A walking exoskeleton carries a battery in a dock on each side of its backpack. This part covers the left dock's wiring, which carries 48 V.

Datum: middle of the dock's width, back face of the frame, underside of the battery. x points away from the backpack, y backward, z up.

- The dock is 68 mm wide (x = ±34). Its wiring space, 62 mm wide and from y = 5 back, is open below and behind. The side cheeks run from (y 40, z −28) up to (65, −8), with corner radii of 6 and 4; the back is then upright at y = 65. Each cheek has a window for the leads, from y = 18 to 46 and z = −21 to −7.
- The dock has two 2.2 mm blind holes in its back at x = ±24, z = −3.
- The electronics case has its side wall at x = −54. Two leads and a plug cross to it at z = −21 to −7, no further back than y = 40. A rib of the frame stands beside that wall, from x = −53.5 to −46.5, and reaches back to y = 29 at the height of the cover's floor.
- Cover dock and leads behind y = 35.
- Indoor use, hands nearby, no load.
- Removable for service; 40 a year.

The cover has to follow a sloping dock and then bridge 20 mm to the case. Sintered PA12 makes that in one piece without a tool, which suits 40 a year, and it insulates.

A 2 mm skin follows the dock's back and slope, with about 0.3 mm of play underneath. Over the dock it is open on its inner side, so it slips on from behind. Toward the case it becomes a small box, with a 2 mm roof and a 1.6 mm end wall that stops 0.4 mm short of the case.

A window in that wall, from z = −24 to −4 and back to y = 40.6, lets the plug and leads through. The front edge lies at y = 31 beside the case and at y = 3 elsewhere, so the cover starts ahead of the line asked for.

On the outer side a cover that ends flush with the dock at x = 34, without a wall, leaves the outer cheek's window open, 11 by 14 mm of it behind y = 35, and a finger can get through it to the 48 V wiring. So the skin runs on to x = 36 and ends in a 1.6 mm wall, from x = 34.4 to 36, that reaches forward to y = 3 and shuts the whole window.

From below, a finger can also get in ahead of a floor that ends at y = 31: the dock's wiring space is open there from y = 5 to 31, 26 by 62 mm, and so is the gap beside it toward the case. So the floor runs forward to y = 3, under the dock's front wall, from x = −45 to 36. The gap is open from above too, 12.5 mm wide between dock and rib, so the roof runs forward over it as far as the floor does. Nearer the case both keep their edge at y = 31, clear of the rib.

Two 3.2 mm holes at x = ±24 take tapping screws into the dock's blind holes. They sit on the upright part of the back, where the heads lie flat.

The part in CadQuery (millimetres):

```python
"""Left dock cover."""

import cadquery as cq

BOARD = 1.6
HOOD_WALL = 1.6
CASE_HALF = 70
CASE_POST = 25
BATTERY_X = 124
BATTERY_HALF = 31
BATTERY_DEPTH = 62
CASE_DECK = 1 + CASE_POST + BOARD


def pad(outline, start, end):
    """Extrudes an outline along x; its corners are (y, z) or (y, z, radius)."""
    body = cq.Workplane("YZ", origin=(start, 0, 0)).polyline([p[:2] for p in outline]).close().extrude(end - start)
    for y, z, *r in outline:
        if r:
            corner = cq.selectors.NearestToPointSelector(((start + end) / 2, y, z))
            body = body.edges(corner).fillet(r[0])
    return body


def oblong(x0, x1, y0, y1):
    return [(x0, y0), (x1, y0), (x1, y1), (x0, y1)]


def make_left_dock_cover():
    """Closes the dock's back, underside and outer side, and reaches over the pack's leads and their plug to the case.."""
    back, side, case, front = BATTERY_DEPTH + 3, BATTERY_HALF + 3, CASE_HALF - BATTERY_X + 0.4, 3
    inside = [(front, -28.3), (40.2, -28.3, 6), (back, -8.4, 4)]
    screws = (
        cq.Workplane("XZ", origin=(0, back + 2, 0))
        .pushPoints([(x, -3) for x in (-24, 24)])
        .circle(3.2 / 2)
        .extrude(2)
    )
    return (
        pad([(front, -30.3), (41, -30.3, 8), (back + 2, -9.4, 6), (back + 2, 2, 1), (front, 2)], case, side + 0.4 + HOOD_WALL)
        .cut(pad([*inside, (back, 2), (front, 2)], -side - 0.4, side + 0.4))  # leaves a wall over the outer cheek's window
        .cut(pad([*inside, (back, 0), (front, 0)], case + HOOD_WALL, 0))
        .cut(pad(oblong(front, CASE_DECK + 13, -24, -4), case, 0))
        .cut(pad(oblong(0, 31, -40, 10), case - 1, -45))  # clears the frame's rib
        .cut(screws)
    )


result = make_left_dock_cover()
```
